Closes the top of the dirt duct on a robot vacuum's floating brush head. Coordinates are from the robot's centre at floor level: x across, y to the tail, z up.

- The duct is open at z = 35.8, from x = −46 to 40 and y = −42.5 to −28.2.
- At its rear end sits a soft sleeve. The sleeve's flange, 1.6 mm thick when free, must be gripped in a 1.2 mm groove from y = −31 to −29.8. The air passage's roof is at z = 32.5; behind the flange the sleeve is 1.8 mm thick.
- Screw posts for 2.6 mm tapping screws end at z = 35.8, at (47, −36.5) and (−53, −36.5).
- The head tilts up about y = −97, z = 24.5. It must stop at 8.5 degrees against a flat surface at z = 52, with up to 24 N.
- A 12 mm sensor disc is glued on top at (33, −38).
- 60,000 a year.

This lid has three jobs: it closes the duct, grips the sleeve and stops the head. A flat ABS moulding 2 mm thick does all three with two screws, whose ears stand outside the duct.

Two ribs underneath complete the groove along its top edge. The front one reaches down to the passage's roof at 32.5 mm. The rear one ends at 34.3 mm, on top of the sleeve's 1.8 mm wall. Between them the flange is squeezed by about 0.4 mm.

On top stand two fins, 1.7 mm thick at their upper edge, 1.8 mm at the foot and about 5 mm high. Their upper edges slope by 8.5 degrees, so that at full tilt they meet the flat surface along their whole length.

With 12 N on each fin, the lid bends across the 86 mm duct. The larger moment is about 250 N mm. On a section 17.8 mm wide and 2 mm thick, that gives 21 MPa, without counting the ribs or the duct's front wall. The top stays flat round the sensor.

CAD program (OpenSCAD, mm):

```openscad
// Duct lid.
// Closes the duct and traps the sleeve's flange between two ribs. Two fins on it meet the flat surface at TRAY_Z when the head is fully up.

$fn = 96;
eps = 0.01;

DRAFT = 0.6;
WALL = 2.0;
CLEAR = 2.9;
TOP_Z = 85.5;
HINGE_Y = -97;
HINGE_Z = 24.5;
HEAD_LIFT = 8.5;
DUCT_X = [-46, 40];
LID_Z = 35.8;
// the sleeve's front end: its groove, and the head's rear face
OUTLET_Y = [-31, -29.8, -28.2];
OUTLET_Z = [15.6, 32.5];
BOOT_WALL = [1.1, 1.8];
LID_SCREWS = [[47, -36.5], [-53, -36.5]];
TRAY_Z = 52;
LID_TOP = LID_Z + WALL;

module span(x0, x1, y0, y1) {
    translate([x0, y0]) square([x1 - x0, y1 - y0]);
}

module slot(a, b, width) {
    hull() for (p = [a, b]) translate(p) circle(d = width);
}

module block(x0, x1, y0, y1, z0, z1) {
    translate([x0, y0, z0]) cube([x1 - x0, y1 - y0, z1 - z0]);
}

// A wall along y from y0 to y1, thick at its top and thicker at its foot.
module rib(x, y0, y1, thick, top, foot) {
    length = y1 - y0;
    grow = 2 * (top - foot) * tan(DRAFT);
    translate([x, (y0 + y1) / 2, foot])
        linear_extrude(top - foot, scale = [thick / (thick + grow), length / (length + grow)])
            square([thick + grow, length + grow], center = true);
}

// A section (y, z) extruded along x.
module across(points, x0, x1) {
    translate([x0, 0, 0]) rotate([90, 0, 90]) linear_extrude(x1 - x0) polygon(points);
}

module plate() {
    translate([0, 0, LID_Z]) linear_extrude(WALL) difference() {
        union() {
            span(DUCT_X[0] - 4.4, DUCT_X[1] + 4.4, -46, OUTLET_Y[2]);
            for (at = LID_SCREWS) slot(at, [at[0] * 0.85, at[1]], 7);
        }
        for (at = LID_SCREWS) translate(at) circle(d = CLEAR);
    }
}

module flange_ribs() {
    ya = OUTLET_Y[0];
    roof = OUTLET_Z[1];
    across([
        [ya - 2.5, LID_Z + eps], [ya - 2.5, LID_Z], [ya - 1.3, roof],
        [ya - 0.05, roof], [ya, LID_Z], [ya, LID_Z + eps]
    ], DUCT_X[0] + 0.1, DUCT_X[1] - 0.1);
    block(DUCT_X[0] - 0.6, DUCT_X[1] + 0.6, OUTLET_Y[1], OUTLET_Y[2], roof + BOOT_WALL[1], LID_Z + eps);
}

module lifted() {
    translate([0, HINGE_Y, HINGE_Z]) rotate([-HEAD_LIFT, 0, 0]) translate([0, -HINGE_Y, -HINGE_Z])
        block(-60, 60, -60, 0, TRAY_Z, TOP_Z);
}

module duct_lid() {
    plate();
    flange_ribs();
    difference() {
        for (x = [-35, 15]) rib(x, -40, -30, 1.5, TRAY_Z, LID_TOP - eps);
        lifted();
    }
}

duct_lid();
```
